A claw hangs on a 2 mm braided cord. Your part leads the cord out of the hoist and reports when the claw is fully up: a 6 mm boss on the claw pushes it upward, and it presses a switch.

It slides in a plastic bush with a 6.5 mm bore. z 0 is the bush's top, and the bush ends at z −4.5. The switch's leaf waits at z 2, from 7.3 to 11.3 mm off the axis, and must be pushed up by 3 mm. A fixed stop at z 5 begins 8.1 mm off the axis. A wall stands 12.5 mm off it. A coil spring, 8.5 mm outside and 9.3 mm long as fitted, sits under the bush and has to return the part.

The hoist can push with 33 N. Cord and bush run dry, thousands of times a year. We need 300 a year.

The cord rubs inside and the bush outside, both dry, so I turn the part from brass, which runs smoothly against both. The tube is 6.3 mm in diameter, 0.2 mm less than the bush. Its 3 mm bore has a 0.5 mm lead-in at each end, so that no edge frays the braid.

The head does the signalling. It has to reach past 8.1 mm to meet both leaf and stop, but not the wall at 12.5 mm, so I make it 19 mm across. At 1.5 mm thick it rests on the bush 0.5 mm below the leaf, and stops after rising 3.5 mm, with the leaf pushed up by 3 mm.

Below the head the tube is 16 mm long. A groove 5 mm in diameter and 0.8 mm wide takes a clip that holds the spring. The tube goes on 1.5 mm past the groove, so the claw's boss strikes solid brass and not the clip.

CAD program (CadQuery, mm):

```python
"""Guide tube."""

import cadquery as cq

GUIDE_D, GUIDE_L, GUIDE_HEAD_D, GUIDE_HEAD, GUIDE_CLIP = 6.3, 16, 19, 1.5, 1.5


def bored(profile, d, edge=0.3):
    """Revolves an outside profile round a bore with a lead-in at each end."""
    top, bottom = profile[0][1], profile[-1][1]
    return (
        cq.Workplane("XZ")
        .polyline([(d / 2, top - edge), (d / 2 + edge, top), *profile, (d / 2 + edge, bottom), (d / 2, bottom + edge)])
        .close()
        .revolve(360, (0, 0), (0, 1))
    )


GUIDE_BORE, GUIDE_GROOVE = 3, (5, 0.8)


def guide_profile():
    """From the tube's lower end up to its head; z points down from under the head."""
    r, root, clip = GUIDE_D / 2, GUIDE_GROOVE[0] / 2, GUIDE_L - GUIDE_CLIP
    return [(r - 0.3, GUIDE_L), (r, GUIDE_L - 0.3), (r, clip), (root, clip), (root, clip - GUIDE_GROOVE[1]), (r, clip - GUIDE_GROOVE[1]),
            (r, 0), (GUIDE_HEAD_D / 2, 0), (GUIDE_HEAD_D / 2, -GUIDE_HEAD)]


result = bored(guide_profile(), GUIDE_BORE, 0.5)
```
